Our quadcopter's arms are thin and stand on edge, so they are stiff up and down but weak sideways. I want a flat strut on each side of the aircraft, from the front motor mount to the rear one, so that a light sideways knock on one arm is shared by the other.

Each mount offers a small flat steel crown, about 6.5 mm across, with an M3 thread in its middle. The two threads are 166.6 mm apart and the crowns are level. The screws are M3 x 5 button heads, 5.7 mm across, and need 3 mm of thread.

The strut lies above both propellers, in the air that they draw in, and every gram counts. It may be sacrificed in a hard crash. 300 a year.

The screws leave 2 mm for the strut: 5 mm of length less 3 mm of thread. So it is routed from 2 mm 7075-T6 sheet, with the grain along it.

I make it 6 mm wide, which keeps it narrow in the propellers' air and brings it to about 5.9 g. In tension it is far stronger than the job needs. In compression it buckles at about π² × 71,000 × 4 / 166.6² = 100 N with pinned ends. It therefore shares light knocks and bows out of the way in a hard one, as the brief allows.

At each end an eye 8 mm across surrounds a 3.2 mm hole, leaving 2.4 mm of metal and a full seat for the screw head. Radii of 3 mm blend the eyes into the strip, so there is no sharp corner where it would crack under vibration.

The part in FreeCAD (millimetres):

```python
"""Side brace."""

import math

import FreeCAD as App
import Part
from FreeCAD import Vector

PLATE_T = 2
M3_HOLE = 3.2
FRONT = (18, -30.2, -25, 90.5)
REAR = (17.4, 28.4, 40, 108.5)
BRACE_W, BRACE_EYE_D = 6, 8


def arm_place(arm, hand):
    """The root of an arm; hand is 1 on the right and -1 on the left."""
    x, y, sweep, _ = arm
    turn = App.Rotation(Vector(0, 0, 1), sweep if hand > 0 else 180 - sweep)
    return App.Placement(Vector(hand * x, y, 0), turn)


CORNERS = [(arm_place(arm, hand), arm[3]) for arm in (FRONT, REAR) for hand in (1, -1)]
MOTORS = [root.multVec(Vector(length, 0, 0)) for root, length in CORNERS]
BRACE_RUN = MOTORS[2] - MOTORS[0]
BRACE_L = BRACE_RUN.Length

# Fillets between the straight sides and the round eyes
eye_x = BRACE_L / 2
eye_r = BRACE_EYE_D / 2
side_y = BRACE_W / 2
fillet_r = BRACE_W / 2
fillet_y = side_y + fillet_r
fillet_dx = math.sqrt((eye_r + fillet_r) ** 2 - fillet_y ** 2)
fillet_x = eye_x - fillet_dx
half_angle = math.atan2(fillet_dx, fillet_y) / 2

mid_x = fillet_x + fillet_r * math.sin(half_angle)
mid_y = fillet_y - fillet_r * math.cos(half_angle)
touch_x = eye_x - fillet_dx * eye_r / (eye_r + fillet_r)
touch_y = fillet_y * eye_r / (eye_r + fillet_r)

# Outline, counter-clockwise from the lower side
shape = [
    Part.LineSegment(Vector(-fillet_x, -side_y, 0), Vector(fillet_x, -side_y, 0)),
    Part.Arc(Vector(fillet_x, -side_y, 0), Vector(mid_x, -mid_y, 0), Vector(touch_x, -touch_y, 0)),
    Part.Arc(Vector(touch_x, -touch_y, 0), Vector(eye_x + eye_r, 0, 0), Vector(touch_x, touch_y, 0)),
    Part.Arc(Vector(touch_x, touch_y, 0), Vector(mid_x, mid_y, 0), Vector(fillet_x, side_y, 0)),
    Part.LineSegment(Vector(fillet_x, side_y, 0), Vector(-fillet_x, side_y, 0)),
    Part.Arc(Vector(-fillet_x, side_y, 0), Vector(-mid_x, mid_y, 0), Vector(-touch_x, touch_y, 0)),
    Part.Arc(Vector(-touch_x, touch_y, 0), Vector(-eye_x - eye_r, 0, 0), Vector(-touch_x, -touch_y, 0)),
    Part.Arc(Vector(-touch_x, -touch_y, 0), Vector(-mid_x, -mid_y, 0), Vector(-fillet_x, -side_y, 0)),
]
brace = Part.Face(Part.Wire([s.toShape() for s in shape])).extrude(Vector(0, 0, PLATE_T))

for x in (-eye_x, eye_x):
    brace = brace.cut(Part.makeCylinder(M3_HOLE / 2, PLATE_T + 2, Vector(x, 0, -1)))

result = brace
Part.show(result)
```
